- Rear half of a housing round a small tilting camera and its gear motor.
- Datum: middle of the tilt axis, which runs along x; y up, z forward along the lens. The halves meet at z = 0.
- Front half: 25 x 18 mm there, corners of 2.4 mm. Screw bosses at (-8.4, 5.6) and (8.4, -5.6), with spigots 3 mm across that stand 0.8 mm into this half. They take 1.4 x 6 mm screws from behind, up to 4.6 mm deep.
- Motor on the axis: 6 mm across, x = -9 to 8.6, with a 6 mm square flange over its last 1.6 mm. Torque up to 20 mN m.
- Fixed stubs of 5.7 mm diameter enter both ends up to |x| = 9.3.
- Fixed stop pins, 1.6 mm across, stand 4.8 mm above the axis and reach in to |x| = 11.4. The housing tilts 90° down between its stops.
- A fixed wall stands 11.2 mm behind the axis.
- A cable whose plug is 6 x 3 mm leaves aft near x = -5. The motor's two wires, 0.5 mm each, leave there too.
- 100,000 a year.

Splitting the housing on the tilt axis makes every bearing a half round, so this ABS cup leaves a plain two-part mould without slides.

The cup is 7 mm deep with 1.2 mm walls. A sharp rear edge would sweep √(9² + 7²) = 11.4 mm and hit the wall behind. Rounding it by 2 mm brings the sweep down to 10.6 mm.

Beds inside both end walls carry half bores of 5.95 mm for the stubs. Two ribs cradle the motor. Shoulders round its square flange keep it from turning: 20 mN m across 6 mm is about 3.3 N, which they pass to the end wall.

In each end wall a quarter-turn notch gives the stop pin its path as the camera tilts. It reaches in to the axis and takes over half of the half bore there, so the stubs rest mainly in the beds.

The screw heads sit at z = -2, deep in counterbores, so 6 mm screws reach 4 mm into the front half. Recesses at the joint take the spigots and line up the two bearing halves. A hole of 7.4 x 4.4 mm in the back passes the cable's plug, and the motor's wires.

CAD program (build123d, mm):

```python
"""Camera back."""

import math
from collections import namedtuple
from build123d import *

WALL = 1.2
RIB = 1.0
DRAFT = 1.0  # degrees, outer walls
RIB_DRAFT = 0.6  # degrees, ribs and bosses
PILOT_PLAY = 0.05
Screw = namedtuple("Screw", "d head height pilot clear sink boss")
SMALL_SCREW = Screw(1.4, 2.7, 1.15, 1.1, 1.7, 3.1, 3.4)
CAMERA_W = 25
CAMERA_H = 18
CAMERA_BACK = 7
CAMERA_R = 2.4
CAMERA_SCREWS, CAMERA_SEAT, SPIGOT_D, SPIGOT_L = [(-8.4, 5.6), (8.4, -5.6)], -2, 3, 0.8  # the front's bosses enter the back's
LEAD_HOLE_X, LEAD_HOLE = -5.1, (7.4, 4.4)  # passes the plug of the camera's lead, 6 x 3 at most
CHEEK_X = 15.5
STUB_D, STUB_L, STOP_PIN_R, STOP_PIN_D, STOP_PIN_X = 5.8, 6.2, 4.8, 1.6, 11.4
TILT_MOTOR_D, TILT_MOTOR_X, TILT_FLANGE_T = 6, (-9, 8.6), 1.6
SADDLE_X = 1


def lean(height, degrees=DRAFT):
    return height * math.tan(math.radians(degrees))


def oblong(x0, x1, y0, y1, r=0):
    return [(x0, y0, r), (x1, y0, r), (x1, y1, r), (x0, y1, r)]


def outline(corners, z=0, inset=0):
    """The closed wire round corners (x, y, radius) at height z, moved in by inset."""
    if sum(a[0] * b[1] - a[1] * b[0] for a, b in zip(corners, corners[1:] + corners[:1])) < 0:
        corners = corners[::-1]
    bends = []
    for k, (_, _, radius) in enumerate(corners):
        a, b, c = (Vector(*corners[(k + i) % len(corners)][:2], z) for i in (-1, 0, 1))
        u, v = (b - a).normalized(), (c - b).normalized()
        half = math.atan2(u.cross(v).Z, u.dot(v)) / 2
        inward, convex = Vector(0, 0, 1).cross(u + v).normalized(), math.copysign(1, half)
        b += inward * (inset / math.cos(half))
        r = max(radius - convex * inset, 0.3) if radius else 0
        run = r * abs(math.tan(half))
        bends.append((b - u * run, b + inward * (convex * r * (1 / math.cos(half) - 1)), b + v * run, r))
    edges = []
    for (start, middle, end, r), following in zip(bends, bends[1:] + bends[:1]):
        if r:
            edges.append(Edge.make_three_point_arc(start, middle, end))
        edges.append(Edge.make_line(end, following[0]))
    return Wire(edges)


def taper(corners, *levels):
    """A solid of one plan through levels (z, inset)."""
    return Solid.make_loft([outline(corners, z, inset) for z, inset in sorted(levels)], ruled=True)


def drafted(corners, wide, narrow, inset=0, degrees=DRAFT):
    """A plan that has its size at height wide and is drafted toward narrow."""
    return taper(corners, (wide, inset), (narrow, inset + lean(abs(narrow - wide), degrees)))


def span(a, b):
    return min(a, b), max(a, b)


def brick(x0, x1, y0, y1, z0, z1):
    return Solid.make_box(abs(x1 - x0), abs(y1 - y0), abs(z1 - z0), Plane((min(x0, x1), min(y0, y1), min(z0, z1))))


def rib(x0, x1, y0, y1, root, tip):
    """A rib of this size at its tip, drafted down to its root."""
    return taper(oblong(*span(x0, x1), *span(y0, y1)), (tip, 0), (root, -lean(abs(tip - root), RIB_DRAFT)))


def cone(x, y, z0, z1, d0, d1):
    (z0, d0), (z1, d1) = sorted([(z0, d0), (z1, d1)])
    at = Plane((x, y, z0), x_dir=(math.cos(0.3), math.sin(0.3), 0), z_dir=(0, 0, 1))
    return Solid.make_cylinder(d0 / 2, z1 - z0, at) if d0 == d1 else Solid.make_cone(d0 / 2, d1 / 2, z1 - z0, at)


def pin(x, y, z0, z1, d):
    return cone(x, y, z0, z1, d, d)


def boss(x, y, root, tip, d):
    """A boss, or the core pin of a counterbore: d across at its tip, drafted down to its root."""
    return cone(x, y, root, tip, d + 2 * lean(abs(tip - root), RIB_DRAFT), d)


def rod(start, way, length, d):
    return Solid.make_cylinder(d / 2, length, Plane(start, z_dir=way))


def twins(*shapes):
    """Shapes on the left, and their mirror images on the right."""
    return [*shapes, *(shape.mirror(Plane.YZ) for shape in shapes)]


def camera_cup(depth, wall=0):
    """One half of the housing from the tilt axis to depth, or with wall the room in it."""
    way = math.copysign(1, depth)
    with BuildPart() as cup:
        add(drafted(oblong(-CAMERA_W / 2, CAMERA_W / 2, -CAMERA_H / 2, CAMERA_H / 2, CAMERA_R), -way * bool(wall), depth - way * wall, wall - lean(bool(wall))))
        if way < 0:
            fillet(cup.edges().group_by(Axis.Z)[0], 2 - wall)
        elif not wall:
            fillet(cup.edges().group_by(Axis.Z)[-1], 0.6)
    return cup.part


def saddles(depth):
    """Two ribs across a half of the housing; the gearbox's square flange lies against the outer one."""
    xs = (SADDLE_X, TILT_MOTOR_X[1] - TILT_FLANGE_T - RIB - 0.1)
    return [rib(x, x + RIB, -CAMERA_H / 2 + 0.6, CAMERA_H / 2 - 0.6, depth - math.copysign(0.9, depth), 0) for x in xs]


def camera_bores():
    """Half bearings for the fixed stubs, and the tilt motor's cradle."""
    return [rod((-CAMERA_W, 0, 0), (1, 0, 0), 2 * CAMERA_W, STUB_D + 0.15), rod((TILT_MOTOR_X[0], 0, 0), (1, 0, 0), TILT_MOTOR_X[1] - TILT_MOTOR_X[0], TILT_MOTOR_D + 0.05)]


def tilt_notches():
    """A quarter turn of room in each end wall for the fixed stop pin."""
    edge, reach = STOP_PIN_D / 2, STOP_PIN_R + STOP_PIN_D / 2 + 0.3
    return twins(rib(STOP_PIN_X - 0.3, CAMERA_W, -edge, reach + 1, edge, -reach - 1) & rod((0, 0, 0), (1, 0, 0), CAMERA_W - 1, 2 * reach))


def stub_bed(depth):
    """The bearing of the stub at the -x end, inside the end wall."""
    half = STUB_D / 2 + 2
    return rib(0.6 - CAMERA_W / 2, STUB_L - CHEEK_X - 0.2, -half, half, depth - math.copysign(0.9, depth), 0)


def flange_bed(depth):
    """Shoulders on the end wall that keep the gearbox's flange from turning and from sliding outward."""
    root, half = depth - math.copysign(0.9, depth), TILT_MOTOR_D / 2 + 0.05
    with BuildPart() as bed:
        add(rib(TILT_MOTOR_X[1] - TILT_FLANGE_T - 0.5, CAMERA_W / 2 - 0.6, -half - RIB, half + RIB, root, 0))
        add(brick(TILT_MOTOR_X[1] - TILT_FLANGE_T - 0.05, TILT_MOTOR_X[1] + 0.05, -half, half, -half, half), mode=Mode.SUBTRACT)
    return bed.part


def camera_sinks(grow=0):
    return [boss(x, y, -CAMERA_BACK - 1, CAMERA_SEAT + grow, SMALL_SCREW.sink + 2 * grow) for x, y in CAMERA_SCREWS]


with BuildPart() as fittings:
    add([*saddles(-CAMERA_BACK), flange_bed(-CAMERA_BACK), stub_bed(-CAMERA_BACK), *(boss(x, y, -CAMERA_BACK, 0, SMALL_SCREW.sink + 2 * RIB) for x, y in CAMERA_SCREWS)])
    add(camera_cup(-CAMERA_BACK, WALL / 2), mode=Mode.INTERSECT)
with BuildPart() as back:
    add(camera_cup(-CAMERA_BACK))
    add(camera_cup(-CAMERA_BACK, WALL), mode=Mode.SUBTRACT)
    add(fittings.part)
    add([*camera_bores(), *tilt_notches(), *camera_sinks(), *(pin(x, y, -3, 1, SMALL_SCREW.clear) for x, y in CAMERA_SCREWS)], mode=Mode.SUBTRACT)
    add([cone(x, y, 0, -SPIGOT_L - 0.1, SPIGOT_D + 2 * PILOT_PLAY, SPIGOT_D - 0.1) for x, y in CAMERA_SCREWS], mode=Mode.SUBTRACT)
    with BuildSketch(Plane.XY.offset(-CAMERA_BACK)):
        with Locations((LEAD_HOLE_X, 0)):
            RectangleRounded(*LEAD_HOLE, 1.2)
    extrude(amount=WALL + 0.1, mode=Mode.SUBTRACT)

result = back.part
```
